A suction stem must hang beside and below the end of a robot's tool bar. Take the top edge of the bar's end face, at mid-width, as the origin. Two M4 threads, 7.5 mm deep, lie 4 mm below it: 3.5 mm toward the stem and 5.5 mm away from it. The stem's upright axis is 38 mm to the side and 5 mm out from the end face, and its hexagon seats upward at 50 mm below the origin. From there its M6 thread rises 22 mm and takes a lock nut up to 8 mm high and, on top, an air elbow. The cup pulls with at most 3.8 N; low weight matters, since the arm swings it. 800 a year, for a clean indoor cell.

Both fixings lie in one upright plane, so a flat L-shaped plate does the job without a bend or weld. It is laser-cut from 10 mm stainless 304, then drilled through its face and through its foot.

The upright is 34 mm wide and takes two M4 screws, which reach 6 mm into the bar when 16 mm long. The foot is 12 mm high. With the nut that uses at most 20 of the stem's 22 mm of thread.

The 6.2 mm stem hole runs down the middle of the plate's thickness, 5 mm from the bar, and leaves 1.9 mm on each side. The load allows it: 3.8 N at 21 mm from the upright gives 80 N mm, about 0.3 MPa in the 10 × 12 mm foot. A 14 × 29 mm slot in the upright takes out 31 g.

The model, in CadQuery:

```python
"""Stem holder, drawn lying flat: y is up and the stem is toward -x. The face at z = 10 meets the bar, so the brief's origin is at (0, 0, 10)."""

import cadquery as cq

CLEAR = {2.5: 2.9, 3: 3.4, 4: 4.5, 5: 5.5, 6: 6.6, 8: 9}

BAR_THICK = 8
HOLDER_THICK, HOLDER_FOOT, STEM_AT = 10, (-50, -38), -38
HOLDER_SCREWS = [(-3.5, -BAR_THICK / 2), (5.5, -BAR_THICK / 2)]
HOLDER = [(-52, -50), (17, -50), (17, 4), (-17, 4), (-17, -38), (-52, -38)]
CORNER = 3

holder_slot = (
    cq.Workplane("XY")
    .center(0, (-41 - 12) / 2)
    .rect(14, 29)
    .extrude(HOLDER_THICK)
    .edges("|Z")
    .fillet(CORNER)
)

screw_holes = (
    cq.Workplane("XY")
    .pushPoints(HOLDER_SCREWS)
    .circle(CLEAR[4] / 2)
    .extrude(HOLDER_THICK)
)

stem_hole = (
    cq.Workplane("XZ", origin=(STEM_AT, HOLDER_FOOT[0], HOLDER_THICK / 2))
    .circle(6.2 / 2)
    .extrude(HOLDER_FOOT[0] - HOLDER_FOOT[1])
)

result = (
    cq.Workplane("XY")
    .polyline(HOLDER)
    .close()
    .extrude(HOLDER_THICK)
    .edges("|Z")
    .fillet(CORNER)
    .cut(holder_slot)
    .cut(screw_holes)
    .cut(stem_hole)
)
```
